We need the bottom member of a long, narrow welded wall that carries one rail of a measuring machine. Heights are from the floor, lengths from the wall's middle. Two side plates, 15.9 mm thick, stand 180 mm apart inside and run from z 130 to 1,046 over ±3,140 mm. A bar 180 × 55 mm closes the top at z 845 to 900. Seven cross ribs, 975 mm apart, stand on your piece with their lower edges at z 170. The foot members reach up to z 130 at ±2,920 mm, and the wall is held only there.

A load of up to 9 kN rolls along the top, and every hundredth of a millimetre of sag matters. The frame is welded, stress-relieved and then ground. Our saw takes 6 m at most. 25 a year.

The bar is the lower flange of a box beam spanning 5,840 mm, so it has to sit low and be thick. I use flat S235 bar, 180 × 30 mm, which welds to the side plates and needs only sawing.

With its top at z 170 it reaches down to z 140 and stays 10 mm clear of the foot members. With it, the wall's second moment of area is about 3.8e9 mm⁴, against 2.6e9 without. Under 9 kN at mid-span that brings the sag from 0.07 to 0.05 mm. It also closes the box against twisting.

The length is 6,000 mm, all that the saw takes. The outermost ribs stand at ±2,925 mm, so all seven still rest on the bar. The last 140 mm at each end of the wall goes without it, outside the feet, where bending is small.

The model, in build123d:

```python
"""Left floor bar. Its underside is at z = 0 here, which is 140 above the floor; y runs along the wall from its middle."""

from collections import namedtuple
from functools import cache
from build123d import *

Wall = namedtuple("Wall", "x half end panels foot_x plate_top top lean crease nose taper cap_wall grooves")
LEFT_WALL = Wall(x=-1722, half=130, end=3140, panels=(1930, 2420, 1930), foot_x=105, plate_top=1046, top=1055, lean=0,
                 crease=780, nose=(160, 262, 232), taper=22, cap_wall=3.0, grooves=((0, 960),))
CORE_INSET = 40  # from the panels to the inside of the side plates
FLOOR_BAR_THICK = 30
BAR_LENGTH = 6000  # the longest bar that the saw takes; the side plates run on past it


def both(*values, about=0):
    return [about + side * v for v in values for side in (-1, 1)]


def inside(wall):
    return wall.half - CORE_INSET


def block(x, y, z, mode=Mode.ADD):
    """A box between the given limits; a single number is a size about the origin."""
    spans = [both(v / 2) if isinstance(v, (int, float)) else v for v in (x, y, z)]
    with Locations(tuple(sum(span) / 2 for span in spans)):
        Box(*(abs(b - a) for a, b in spans), mode=mode)


def floor_bar(wall):
    with BuildPart() as part:
        block(2 * inside(wall), BAR_LENGTH, (0, FLOOR_BAR_THICK))
    return part.part


@cache
def make_left_floor_bar():
    return floor_bar(LEFT_WALL)


result = make_left_floor_bar()
```
